Where wires branch off along a robot arm, the protective conduit is interrupted. This part holds the two conduit ends in line across the gap.

- Two end clamps, centres 148 mm apart along the run. Each has a foot of 72 × 28 mm with 6.6 mm holes 27 mm either side of its centre, and holds the conduit 52 mm above the foot.
- The arm has one flat pad, which reaches 42 mm either side of the first clamp's centre. Two M6 threads lie in it, under that clamp's holes. There is nothing to fix to under the second clamp.
- The conduit can pull with 100 N in any direction at either clamp.
- Wires leave sideways between the clamps, so no edge there may be sharp.
- 0 to 55 °C, dust. Two per robot, 800 a year.

Both clamps stand on one flat bar, so their feet are level and the conduit stays straight.

The bar is 226 × 30 × 10 mm, 1 mm wider than the clamp feet on each side and 3 mm longer at each end. At the first clamp it has 6.6 mm through holes. The clamp's own screws pass through the bar into the arm and hold both. At the second clamp it is tapped M6, and 10 mm of steel gives enough thread.

The second clamp overhangs the pad by 148 − 42 = 106 mm. A pull of 100 N there toward the arm bends the bar with 10.6 N m, or 21 MPa on a section modulus of 500 mm³. A pull away from the arm is worse, as it lifts the bar off the pad's edge: the lever then runs to the nearer screw, 148 − 27 = 121 mm, where the hole leaves 23.4 mm of the width and 390 mm³. That makes 12.1 N m and 31 MPa. A pull that also slants along the run gives 34 MPa at most, as it acts 57 mm above the bar's middle. Mild steel yields at 235 MPa.

Mild steel is laser-cut and tapped in a jig, then tumbled to take the edge off where the wires leave, and powder-coated.

CAD program (FreeCAD, mm):

```python
"""Branch rail."""

import FreeCAD as App
import Part
from FreeCAD import Vector

CLEAR = {3: 3.4, 4: 4.5, 5: 5.5, 6: 6.6, 8: 9, 10: 11, 12: 13.5, 16: 17.5, 20: 22, 24: 26}
HOLDER_SCREWS = [-27, 27]
BRANCH_GAP, BRANCH_RAIL = 148, (30, 10)  # where wires branch off, the conduit is parted, and a rail holds its two ends


def drilled(places, d, depth):
    """Tools that go down from the top of the rail."""
    return [Part.makeCylinder(d / 2, depth, Vector(x, 0, BRANCH_RAIL[1]), Vector(0, 0, -1)) for x in places]


width, thick = BRANCH_RAIL
length = BRANCH_GAP + 78

rail = Part.makeBox(length, width, thick, Vector((BRANCH_GAP - length) / 2, -width / 2, 0))
corners = [e for e in rail.Edges if e.BoundBox.ZLength > thick / 2]
rail = rail.makeFillet(8, corners)

BRANCH_CUTS = drilled(HOLDER_SCREWS, CLEAR[6], thick + 1)
BRANCH_CUTS += drilled([BRANCH_GAP + x for x in HOLDER_SCREWS], 6, 12)

result = rail.cut(Part.makeCompound(BRANCH_CUTS))
Part.show(result)
```
